- Carries the drive between two spur gears in a robot's wrist, in both directions.
- Datum: its own axis, and the wrist's machined side face.
- Driving gear: module 2, 28 teeth, 108 mm away, toothed from 26 to 50 mm off the face.
- Driven gear: module 2, 72 teeth, 152 mm away on the opposite side, toothed from 28 to 46 mm.
- It turns on a double-row ball bearing, 25 × 52 × 20.6 mm, which starts 27 mm off the face. A 30 mm washer holds the inner ring from outside.
- The cover's inside lies 60 mm off the face.
- Tooth force 1.4 kN at peak, about 740 rpm.
- Gear oil; centres are fixed. The shop cannot grind teeth.
- 1,500 a year.

The two centre distances fix the tooth count: 2 × (80 + 28) / 2 = 108 mm and 2 × (80 + 72) / 2 = 152 mm, so 80 teeth. They run from 27 to 50 mm off the face and cover the driven gear's whole width.

At peak the root stress is about 1,400 / (18 × 2 × 0.43) = 90 MPa, and it reverses at each turn because both flanks work. Case-hardened 16MnCr5 takes that and resists wear. Since the teeth are hobbed and not ground, each is thinned by 0.12 mm to run freely on fixed centres.

Both tooth forces push the same way, so the bearing carries 2.8 kN. Its seat is ground to 51.99 mm for a light press and ends at a 2.4 mm lip. The lip's 46 mm opening lets the washer through to the inner ring. Spur teeth give no end thrust, so the press and the lip are enough.

The model, in FreeCAD:

```python
"""Idler."""

import math
import FreeCAD as App
import Part
from FreeCAD import Vector

RING_FIT = 0.012  # of a bearing's rings: k5 on the shaft and N7 in the housing
LEAD_IN = 0.8
AXIS = Vector(0, 0, 1)


def polar(r, angle):
    return Vector(r * math.cos(math.radians(angle)), r * math.sin(math.radians(angle)), 0)


BEARING_OUTER, BEARING_WIDTH = 52, 20.6  # double row ball bearing 3205 25x52x20.6
BACKLASH = 0.12
MODULE, COUNT, Z0, Z1 = 2, 80, 27, 50


def half_tooth(module, count, r, backlash):
    """Half the angle that a 20 degree involute tooth takes up at the radius r."""
    pitch_r, pressure = module * count / 2, math.radians(20)
    here = math.acos(min(pitch_r * math.cos(pressure) / r, 1))
    return math.degrees((math.pi * module / 2 - backlash) / (2 * pitch_r) + math.tan(pressure) - pressure - math.tan(here) + here)


def tooth_gap(module, count, backlash):
    root, over = module * (count / 2 - 1.25), module * (count / 2 + 1.3)
    radii = [root + (over - root) * (k / 5) ** 1.5 for k in range(6)]
    flanks = []
    for way in (1, -1):
        points = [polar(r, way * (180 / count - half_tooth(module, count, r, backlash))) for r in radii]
        curve = Part.BSplineCurve()
        curve.interpolate(points)
        flanks.append((points, curve.toShape()))
    (left, left_edge), (right, right_edge) = flanks
    return Part.Face(Part.Wire([
        left_edge,
        Part.makeLine(left[-1], right[-1]),
        right_edge,
        Part.makeLine(right[0], left[0]),
    ]))


tip_r = MODULE * (COUNT + 2) / 2
seat_r = (BEARING_OUTER - RING_FIT) / 2
lip_r = 23
shoulder = Z0 + BEARING_WIDTH

# Half section (r, z) with a lead-in on the corners of the bore
profile = [
    (seat_r + LEAD_IN, Z0),
    (tip_r, Z0),
    (tip_r, Z1),
    (lip_r + LEAD_IN, Z1),
    (lip_r, Z1 - LEAD_IN),
    (lip_r, shoulder + LEAD_IN),
    (lip_r + LEAD_IN, shoulder),
    (seat_r, shoulder),
    (seat_r, Z0 + LEAD_IN),
]
points = [Vector(r, 0, z) for r, z in profile]
blank = Part.Face(Part.makePolygon(points + points[:1])).revolve(Vector(0, 0, 0), AXIS, 360)
blank.rotate(Vector(0, 0, 0), AXIS, 180 / COUNT)  # the seam lies in a tooth gap

gap = tooth_gap(MODULE, COUNT, BACKLASH).extrude(Vector(0, 0, Z1 - Z0 + 2))
gap.translate(Vector(0, 0, Z0 - 1))
gaps = [gap.rotated(Vector(0, 0, 0), AXIS, (k + 0.5) * 360 / COUNT) for k in range(COUNT)]

result = blank.cut(gaps)
Part.show(result)
```
